The robot's electronics live in a dry cylinder inside a flooded body. Design that cylinder, 30 a year, for 5 m of pool water (0.5 bar outside) and at most 0.3 bar inside.

Datum: either end face; both ends are alike, and the caps' flanges stand 199 mm apart. Each cap's spigot is 83.7 mm in diameter. It carries two O-rings of 2.5 mm cord in grooves with an 80.2 mm root, from 7 to 10.1 and from 12 to 15.1 mm in. A third groove, 82.2 mm at its root and 2 mm wide, is centred 4 mm in: a 1.5 mm nylon cord, fed in from outside, has to lock the cap there. Frames round the cylinder have 91.2 mm openings. A 90.6 mm socket starts 3 mm beyond one end face, and takes the cap's flange only.

A status lamp must shine out, and a magnet outside must work a switch inside.

Light and a magnet's field both have to pass the wall, which rules out metal. Cast acrylic tube does both, and comes with an outside of 90 mm that fits the frames as it is.

Its inside isn't round enough for O-rings, so I bore it to 84 mm. The gland is then (84 - 80.2) / 2 = 1.9 mm, a squeeze of 24% on the cord. A flare of 0.7 mm over the first 2 mm lets the rings in.

For the lock, a groove of 85.6 mm bore faces the cap's groove, and the cord lies half in each. A slot cut tangentially through the wall feeds it in; it lies outside both O-rings, so it doesn't leak. The groove's inner side is a ramp, which lets the rings pass unharmed on the way in. On the way out they meet its outer side, which has to be square to hold the cord and reaches (85.2 - 84) / 2 = 0.6 mm into them. That can nick them, so fit new rings whenever a cap has been drawn. At 0.3 bar inside, the cap pushes with 0.03 × 5,540 = 166 N, spread along nearly the whole cord.

At 5 m the sealed 3 mm wall sees 0.05 × 45 / 3 = 0.75 MPa.

CAD program (build123d, mm):

```python
"""Dry tube."""

from build123d import *

TUBE_OD = 90
TUBE_ID = 84
TUBE_L = 199
TUBE_LEAD = (0.7, 2)
LOCK_AT = 4
LOCK_W = 2
LOCK_ROOT_D = 82.2
LOCK_BORE_D = 85.6
LOCK_RAMP = 1.4
SUB = Mode.SUBTRACT


def block(xs, ys, zs, mode=Mode.ADD):
    """A box between two values of each coordinate."""
    with Locations((sum(xs) / 2, sum(ys) / 2, sum(zs) / 2)):
        Box(abs(xs[1] - xs[0]), abs(ys[1] - ys[0]), abs(zs[1] - zs[0]), mode=mode)


def half_section(points):
    """The outline (radius, z) of a round piece, to be revolved about z."""
    with BuildSketch(Plane.XZ) as section:
        Polygon(*points, align=None)
    return section.sketch


r, bore, lock, (flare, depth) = TUBE_OD / 2, TUBE_ID / 2, LOCK_BORE_D / 2, TUBE_LEAD
start, stop = LOCK_AT - LOCK_W / 2, LOCK_AT + LOCK_W / 2
mouth = [(r, 0), (bore + flare, 0), (bore, depth), (bore, start), (lock, start), (lock, stop), (bore, stop + LOCK_RAMP)]
with BuildPart() as tube:
    revolve(half_section([*reversed(mouth), *[(x, TUBE_L - z) for x, z in mouth]]), Axis.Z)
    for z in (start, TUBE_L - stop):  # the cords' slots
        block((-r, r), (LOCK_ROOT_D / 2, r), (z, z + LOCK_W), SUB)

result = tube.part
```
